We need the housing that holds a ball screw's thrust bearings at the foot of an electric leg. Sixty a year, indoors.

Datum: the screw axis and the face that sits on the belt case, z 0, with z up the leg.

- Belt case: 88 mm bore, 10 deep, below z 0.
- Barrel: 135 mm outside, 100 mm bore, its end face at z 50. Six M8 screws on a 116 mm circle run from the case through the housing into it.
- Bearings: two angular-contact, 25 × 62 × 17, from z 3 to 37. Their outer rings are clamped from above by a ring threaded M68 × 1.5 that ends at z 55.
- Shaft seal: 30 × 47 × 7, from z −7 to 0.
- End buffer: 83 mm across, standing on z 55.

The screw pushes and pulls with up to 16.5 kN. The buffer can press with 45 kN.

Everything here is round about one axis, so it is turned from 6061-T6 bar. The bearing seat, the clamp ring's thread and the 99.9 mm spigot for the barrel are cut in one chucking, which keeps the screw in line with the barrel. The seal seat and the 88 mm case spigot follow from the other end.

The lower bearing stands on a shoulder at z 3. Inside the bearing's chamfer the contact ring runs from 55 to 61 mm, about 520 mm², so 16.5 kN gives 32 MPa, and the metal below it is solid. A 54 mm relief, 1 mm deep, keeps the bearing's moving parts off the web above the seal.

The 62 mm seat stops 2 mm short of the upper bearing's face, so the clamp ring always meets the bearing first. A 69 mm groove there gives the thread its run-out. Six 9 mm holes pass the long screws, and the 135 mm flange is flush with the barrel.

The model, in build123d:

```python
"""Bearing housing. z runs up the leg; the face that sits on the belt case, the brief's z 0, lies at z = 190 here."""

import math
from build123d import *

CLEAR = {3: 3.4, 4: 4.5, 5: 5.5, 6: 6.6, 8: 9, 10: 11, 12: 13.5, 16: 17.5, 20: 22}  # ISO 273 medium


def sin(degrees):
    return math.sin(math.radians(degrees))


def cos(degrees):
    return math.cos(math.radians(degrees))


def polar(radius, angles):
    return [(radius * cos(a), radius * sin(a)) for a in angles]


def level(spots, z):
    return [(x, y, z) for x, y in spots]


def steps(start, *rows, bore=False, lead=0.5):
    """The line (r, z) of a stepped diameter from rows (d, end z[, chamfer]); every standing edge has its lead-in, unless its chamfer is 0."""
    line, sign = [], -1 if bore else 1
    for k, (d, end, *own) in enumerate(rows):
        c = own[0] if own else lead
        stands = lambda other: c and (not 0 <= other < len(rows) or sign * (d - rows[other][0]) > 2 * c)
        line += [(d / 2 - sign * c, start), (d / 2, start + c)] if stands(k - 1) else [(d / 2, start)]
        line += [(d / 2, end - c), (d / 2 - sign * c, end)] if stands(k + 1) else [(d / 2, end)]
        start = end
    return line


def half_section(outside, bore=(), grooves=(), recesses=()):
    """What is revolved about z. grooves lie outside and recesses inside, each as (d, from z, to z)."""
    ring = lambda points: Face(Wire.make_polygon([(r, 0, z) for r, z in points]))
    face = ring([*outside, *(bore or [(0, outside[0][1]), (0, outside[-1][1])])[::-1]])
    for far, slots in ((max(r for r, _ in outside) + 1, grooves), (0, recesses)):
        for d, z0, z1 in slots:
            face -= ring([(d / 2, z0), (far, z0), (far, z1), (d / 2, z1)])
    return face


BARREL_D = 135
SPIGOT_D = 99.9
CEILING_Z = 180
CASE_TOP = 190
BARREL_Z = 240
TIES = polar(58, range(0, 360, 60))
CASE_SEAT = 88
THRUST_D = 62
THRUST_W = 17
THRUST_Z = 193
SCREW_SEAL = (30, 47, 7)
SEAL_Z = 183
SCREW_Z = THRUST_Z + 2 * THRUST_W
BUFFER_Z = BARREL_Z + 5
HOUSING = dict(outside=steps(CEILING_Z + 1, (CASE_SEAT - 0.04, CASE_TOP), (BARREL_D, BARREL_Z), (SPIGOT_D, BUFFER_Z)), recesses=[(69, SCREW_Z - 2, SCREW_Z + 2)],
               bore=steps(CEILING_Z + 1, (SCREW_SEAL[1], SEAL_Z + SCREW_SEAL[2], 1), (42, THRUST_Z - 1, 0), (54, THRUST_Z, 0), (THRUST_D, SCREW_Z - 2), (68, BUFFER_Z, 1), bore=True))

with BuildPart() as housing:
    revolve(half_section(**HOUSING), axis=Axis.Z)
    with Locations(*level(TIES, BARREL_Z)):
        Hole(CLEAR[8] / 2)

result = housing.part
```
